Under a crawler's lifting platform a bronze nut block, 24 mm wide over its trunnions, must slide straight and stop at both ends of its stroke. Forward and up from the platform's rear pivot, its top runs at height 19.95 and its 6 mm cross pin, 32 mm long, at height -11, between 90.3 and 175.8; the guide joins a box at 196, side plates 45 mm each side of the middle by M4 screws at (151, 15) and (151, 24), a lid at height 30 by M2.5 screws at 172, 41.4 mm each side, and at 81 a screw-bearing plate by two M2.5 screws at height 17, 14.6 mm each side. Two limit switches go on the left wall, each on two M2.5 screws 14 mm apart at height -0.5, about 90.8 and 181.3; lift arms swing below height 9 beyond 34 mm from the middle, the block lifts with 150 N and meets its stops with 800 N, in sewage, and 100 are needed a year.

The block pushes upward, so the guide is a channel open below: 24.4 mm wide, under a 4 mm roof at height 20, which leaves the block 0.05 mm. I mill it from one piece of 6061, on five sides, and anodise it against the bronze.

The cross pin runs in 6.5 mm slots through both 4.8 mm walls, and the ends of the slots are the stops. The 32 mm pin reaches 3.8 mm into each wall, so there 800 N on two walls and a 6 mm pin is 18 MPa. Grit falls out through the open underside.

The body is only 34 mm wide. From 146 mm forward, wings reach out to the side plates, but they start at height 10.5, above the swinging arms. The wings take the M4 and M2.5 threads of side plates and lid, the rear face those of the bearing plate, and the left wall those of the switches.

CAD program (build123d, mm):

```python
"""Lift guide."""

import math
from functools import cache
from build123d import *

RIGHT, LEFT = -1, 1
SIDES = {RIGHT: "right", LEFT: "left"}
PITCH = {2: 0.4, 2.5: 0.45, 3: 0.5, 4: 0.7, 5: 0.8, 6: 1.0, 8: 1.25}  # ISO metric coarse
ARM_L = 320
LIFT_LOW = 24
LIFT_STROKE = 250
LIFT_SPARE = 3
RAIL_Y = 45
CRANK_PIN = (71, -29)
LINK_L = 118
LINK_PIN_D = 6
GUIDE, GUIDE_Y, GUIDE_IN_Y, GUIDE_H, GUIDE_SLOT = (81, 196), 17, 12.2, (-20, 24), -11
SCREW_H = 8
GUIDE_PIN_X = -3
GUIDE_ROOF = GUIDE_H[1] - 4
WING = (10.5, 30)
WING_FROM = 146
PLATE_SCREWS = [(u, w) for u in (151, 340) for w in (15, 24)]
TOP_SCREWS = [(u, k * 41.4) for u in (172, 212, 268, 324) for k in (1, -1)]
LIMIT_H = 6.5
SWITCH_SCREWS = [(-7, -7), (7, -7)]


def polar(r, angle, at=(0, 0)):
    return (at[0] + r * math.cos(math.radians(angle)), at[1] + r * math.sin(math.radians(angle)))


def heading(a, b):
    return math.degrees(math.atan2(b[1] - a[1], b[0] - a[0]))


def scissor(height):
    """At this height between the pivots: the arms' angle, the sliders' distance, the crank pin and the nut's trunnions on the platform."""
    angle = math.degrees(math.asin(height / ARM_L))
    crank = polar(math.hypot(*CRANK_PIN), heading((0, 0), CRANK_PIN) - angle)
    return angle, math.sqrt(ARM_L**2 - height**2), crank, crank[0] + math.sqrt(LINK_L**2 - (SCREW_H - crank[1]) ** 2)


FOLDED, RAISED = scissor(LIFT_LOW), scissor(LIFT_LOW + LIFT_STROKE + LIFT_SPARE)  # at the nut's stops
LIMITS = (RAISED[3] - 2.5, FOLDED[3] + 2.5)
CUT = Mode.SUBTRACT


def facing(origin, normal, x=None):
    """A place whose z is the normal."""
    return Location(Plane(origin, x_dir=x or ((0, 1, 0) if abs(Vector(normal).normalized().X) > 0.99 else (1, 0, 0) if abs(normal[0]) < 1e-9 else None), z_dir=normal))


def side(s, x, y, z, turn=0):
    """A place on side s, y from the middle, whose z points outward; turn is anticlockwise as seen from the right."""
    return facing((x, s * y, z), (0, s, 0)) * Rot(0, 0, -s * turn)


def wrap(*circles):
    """The outline of a band drawn tight round circles (x, y, radius), given anticlockwise."""
    ends = [heading(a, b) - math.degrees(math.acos((a[2] - b[2]) / math.dist(a[:2], b[:2]))) for a, b in zip(circles, circles[1:] + circles[:1])]
    with BuildSketch() as sketch:
        with BuildLine():
            for k, (a, b) in enumerate(zip(circles, circles[1:] + circles[:1])):
                CenterArc(a[:2], a[2], ends[k - 1], (ends[k] - ends[k - 1]) % 360)
                Line(polar(a[2], ends[k], a), polar(b[2], ends[k], b))
        make_face()
    return sketch.sketch


def slot(x0, x1, y, width):
    return wrap((x0, y, width / 2), (x1, y, width / 2))


def pad(sketch, z0, z1, on=Location(), mode=Mode.ADD):
    extrude(on * Pos(0, 0, z0) * sketch, z1 - z0, dir=Plane(on).z_dir, mode=mode)


def pocket(sketch, z0, z1, on=Location()):
    pad(sketch, z0, z1, on, CUT)


def block(x0, x1, y0, y1, z0, z1, mode=Mode.ADD):
    with Locations(((x0 + x1) / 2, (y0 + y1) / 2, (z0 + z1) / 2)):
        Box(abs(x1 - x0), abs(y1 - y0), abs(z1 - z0), mode=mode)


def rod(d, z0, z1, mode=Mode.ADD):
    with Locations((0, 0, (z0 + z1) / 2)):
        Cylinder(d / 2, abs(z1 - z0), mode=mode)


def holes(places, d, depth, counterbore=None, countersink=None):
    """Holes that go in along -z of each place."""
    with Locations(*places):
        rod(d, 0, -depth, CUT)
        if counterbore:
            rod(counterbore[0], 0, -counterbore[1], CUT)
        if countersink:
            Cone(0, countersink / 2, countersink / 2, align=(Align.CENTER, Align.CENTER, Align.MAX), mode=CUT)


def tapped(places, d, depth):
    """Blind threads, drilled three pitches deeper."""
    holes(places, round(d - PITCH[d], 2), depth + 3 * PITCH[d], counterbore=(d, depth))


def on_top(points, z):
    return [Pos(x, y, z) for x, y in points]


ACROSS = side(RIGHT, 0, 0, 0)  # sketches in the side view: x forward, y up
END_SCREWS = [(k * (GUIDE_Y + GUIDE_IN_Y) / 2, SCREW_H + 9) for k in (1, -1)]


@cache
def make_lift_guide():
    """A channel under the platform, with slots for the nut block's pin, whose ends are the lift's stops."""
    with BuildPart() as part:
        block(*GUIDE, -GUIDE_Y, GUIDE_Y, *GUIDE_H)
        block(WING_FROM, GUIDE[1], -RAIL_Y, RAIL_Y, *WING)
        block(*GUIDE, -GUIDE_IN_Y, GUIDE_IN_Y, GUIDE_H[0], GUIDE_ROOF, CUT)
        pocket(slot(RAISED[3] + GUIDE_PIN_X + 0.25, FOLDED[3] + GUIDE_PIN_X - 0.25, GUIDE_SLOT, LINK_PIN_D + 0.5), -GUIDE_Y, GUIDE_Y, ACROSS)
        tapped([side(s, u, RAIL_Y, w) for s in SIDES for u, w in PLATE_SCREWS[:2]], 4, 7)
        tapped(on_top(TOP_SCREWS[:2], WING[1]), 2.5, 7)
        tapped([facing((GUIDE[0], y, w), (-1, 0, 0)) for y, w in END_SCREWS], 2.5, 7)
        holes([side(LEFT, u + x, GUIDE_Y, LIMIT_H + w) for u in LIMITS for x, w in SWITCH_SCREWS], 2.5, GUIDE_Y - GUIDE_IN_Y)  # M2.5
    return part.part


result = make_lift_guide()
```
